This contact carries 100 A from a terminal to a swinging fuse carrier, and also latches it. Origin: the porcelain's axis and the top face of a support arm; x forwards, z up.

- The arm ends at x = 76 and has an M8 bolt at x = 60. Its upright's front face is at x = 37.5, with a 7.5 mm inside bend and the terminal's M8 stud at z = 60.
- The carrier's nose is a round of 4.5 mm radius, 35 wide. Shut, its centre is at x = 148.6, z = -15.4. It arrives from the front, on a 282 mm radius about a hinge far below.
- It must snap in, stop there, and come out under a firm pull.
- Pressure on the nose: 42 N, shared with a second spring on this part's back.
- Outdoors, 30,000 a year.

Current and spring in one strip means phosphor bronze, 1 mm thick and 35 wide: 35 mm², under 3 A/mm² at 100 A clear of its holes. Running it unbroken up to the terminal stud saves a joint. A progressive die bends it across the grain, and it is silvered where it touches.

From the arm it slopes down to a notch that fits the nose. Seated, its rear wall stands at 75 degrees and stops the carrier. The front wall is at 45, so a pull can lift the leaf and free the nose. In front, a 27 mm ramp rising at 25 degrees, or 18.5 with the leaf free, lets the arriving nose lift the leaf by itself.

The program draws the leaf free, as it is made. Made to the shape in which it sits on the shut carrier's nose, it would only touch the nose and add nothing to the 42 N. So the bend at x = 93 is set 6.5 degrees further down, and the nose presses the notch back by 6.5 mm, square to the notch's top. The second spring's designer is asked to bend that spring further by the same angle, and the two together then press with 42 N. The tip of the free ramp hangs lower too, but still clears the arriving nose by 1.9 mm.

The corner at the upright has a 7.5 mm inside radius, so its outside is larger than the arm's own bend and the leaf beds on both flats. The notch bends are 2 mm inside, two thicknesses.

The part in build123d (millimetres):

```python
"""Upper leaf."""

from math import cos, radians
from build123d import *

seat_d = 65
seat_r = seat_d / 2
plate_t = 5
plate_r = 7.5
pad_w = 35
m8_hole = 9
arm_z = 304
arm_bolt_x = 60
upper_stud_z = 60
leaf_t, leaf_r, leaf_bend_x, ramp_l, ramp_angle = 1, 2, 93, 27, 25
notch_rear, notch_top, notch_front, notch_rear_l, notch_front_l = 75, 12, 45, 13, 7  # the steep rear wall stops the nose, the front one lets it be pulled out
upper_free = 6.5  # degrees that the leaf is bent further down than it sits: 6.5 mm at the nose
hood_x1 = 192
trunnion = Vector(111, 9)
lean = 18
latch = Vector(-58, 253)
hinge = Vector(-46.5, -11)
contact_t = 2.5
contact_r = 2
nose = Vector(-33, 25)
nose_r = contact_r + contact_t


def polar(start, length, angle):
    return start + Vector(length, 0).rotate(Axis.Z, angle)


def on_tube(point):
    """A point of the carrier, in the insulator's x and z."""
    return trunnion + (point - hinge).rotate(Axis.Z, -lean)


nose_at = on_tube(latch) + nose - Vector(0, arm_z)


def strip(t, radii, *points):
    """The section of a strip t thick, bent to these inside radii at the corners of its centre line."""
    with BuildSketch() as section:
        with BuildLine():
            FilletPolyline(points, radius=[r + t / 2 for r in radii])
        trace(line_width=t)
    return section.sketch


def notch_corner(a, b):
    """Where two faces of the notch meet that touch the nose; a and b are their normals."""
    return polar(nose_at, (nose_r + leaf_t / 2) / cos(radians(a - b) / 2), (a + b) / 2)


x, z = seat_r + plate_t + leaf_t / 2, leaf_t / 2
rear, front = notch_corner(90 + notch_rear, 90 - notch_top), notch_corner(90 - notch_top, 90 - notch_front)
lip = polar(front, notch_front_l, -notch_front)
seated = [polar(rear, notch_rear_l, 180 + notch_rear), rear, front, lip, polar(lip, ramp_l, ramp_angle)]
bend = Vector(leaf_bend_x, z)
free = [bend + (point - bend).rotate(Axis.Z, -upper_free) for point in seated]  # as made, before the nose lifts it
with BuildPart() as part:
    with BuildSketch(Plane.XZ):
        add(strip(leaf_t, [plate_r, 2 * leaf_r, *[leaf_r] * 4], (x, upper_stud_z + pad_w), (x, z), bend, *free))
    extrude(amount=pad_w / 2, both=True)
    with BuildSketch(Plane.YZ):
        SlotCenterPoint((0, 0), (0, upper_stud_z), pad_w)
        with Locations((0, upper_stud_z)):
            Circle(m8_hole / 2, mode=Mode.SUBTRACT)
    extrude(amount=hood_x1, mode=Mode.INTERSECT)
    fillet(part.edges().filter_by(lambda e: abs(e.length - leaf_t) < 0.01).sort_by(Axis.X)[-2:], 2)
    with Locations((arm_bolt_x, 0)):
        Hole(m8_hole / 2)

result = part.part
```
